A small air piston carries a brittle ring magnet for its position switches. The magnet must not rattle at 60 cycles a minute, and this part holds it.

- The magnet is 30 outside, 22 inside and 2 thick. It sits on a 21.9 mm hub, against a shoulder.
- At the magnet's front face the hub has a groove, 1.1 mm wide with a 20 mm root. The groove's front wall stands 0.8 mm ahead of that face, and its rear wall 0.3 mm behind it, inside the magnet's bore.
- The part goes on over the hub's front end, without tools that could chip the magnet.
- The cylinder bore is 32 mm and must not be touched.
- Surroundings: air, pneumatic grease, -20 to 70 °C.

Quantity: 2,000 a year.

A part that stretches over the hub and then presses on a brittle magnet should be rubber. Nitrile suits the grease, and a flat ring can be die-cut from sheet with a simple knife tool.

The sheet is 1 mm thick, and the groove's wall stands only 0.8 mm ahead of the magnet. The wall ends just inside the magnet's bore, so it dishes the rubber by 0.2 mm. This holds the magnet on its shoulder and takes up its thickness tolerance.

The 20 mm bore rests on the groove's root. To get there it stretches to 21.9 mm, just under 10 per cent, which fingers can do. The outside is 28 mm: it covers 3 mm of the magnet's face all round and stays 2 mm clear of the bore.

The model, in FreeCAD:

```python
"""Magnet washer."""

import FreeCAD as App
import Part
from FreeCAD import Vector

KEEPER_D = 28
KEEPER_BORE = 20
KEEPER_T = 1
outer = KEEPER_D
inner = KEEPER_BORE
thickness = KEEPER_T

ring = Part.makeCylinder(outer / 2, thickness).cut(Part.makeCylinder(inner / 2, thickness))

result = ring
Part.show(result)
```
